Background: a lifting seat runs up a vertical plate inside a robot's head. This part holds the rubber buffer that ends its upward travel.

- Buffer: 10 mm across, 8 mm high, with an M4 stud 10 mm long; its axis is parallel to the plate, 17 mm from it, and it faces down
- Plate: flat, 10 mm thick, may be tapped above the buffer
- Room: 8 mm to each side of the buffer's axis, between the moving seat's web and the head's cover
- Worst load: the drive runs on into the buffer with 360 N
- Screws must be reachable from the front
- One to a machine, 150 a year

The 360 N act 17 mm off the plate and try to tip the block, so length along the push matters more than width.

The block is 14 × 39 × 22.5 mm, milled from 6061 in two set-ups. At 14 mm it leaves 1 mm on each side of the room given. Two M4 screws stand in line, 21 and 32 mm behind the face that holds the buffer. Tipping about the rear edge, the nearer one takes 6120 × 18/(18² + 7²) = 295 N, which an M4 holds easily.

The buffer's thread is a blind M4 hole, 11 mm deep with its drill run-out to 13. The first screw's counterbore starts at 17 mm, so solid metal remains between the two.

The counterbores are 7 mm deep. They sink the heads and leave 15.5 mm under them, which suits a 20 mm screw.

CAD program (CadQuery, mm):

```python
"""Stop block, drawn lying on its back: the plate's face is z = 0, and DOWN is toward the plate.
The face that holds the buffer is y = 0, and y points up in the machine."""

import cadquery as cq

PITCH = {3: 0.5, 4: 0.7, 5: 0.8, 6: 1, 8: 1.25, 12: 1.75}  # ISO metric coarse
CLEAR = {3: 3.4, 4: 4.5, 5: 5.5, 6: 6.6, 12: 13}  # ISO 273 clearance holes

BUMPER_STUD = 10
BUMPER_Z = 17
STOP_BLOCK, STOP_SCREWS, STOP_SINK = (14, 39, 22.5), (21, 32), 7

d = 4
pitch = PITCH[d]
core = round(d - pitch + 0.01, 1)
depth = BUMPER_STUD + 1

wide, long, high = STOP_BLOCK
stop = (
    cq.Workplane("XY")
    .box(wide, long, high, centered=(True, False, False))
    .faces(">Z")
    .workplane(origin=(0, 0, high))
    .pushPoints([(0, y) for y in STOP_SCREWS])
    .cboreHole(CLEAR[d], 2 * d + 0.2, STOP_SINK)
    .faces("<Y")
    .workplane(origin=(0, 0, BUMPER_Z))
    .cboreHole(core, d, depth, depth + 3 * pitch)
)

result = stop
```
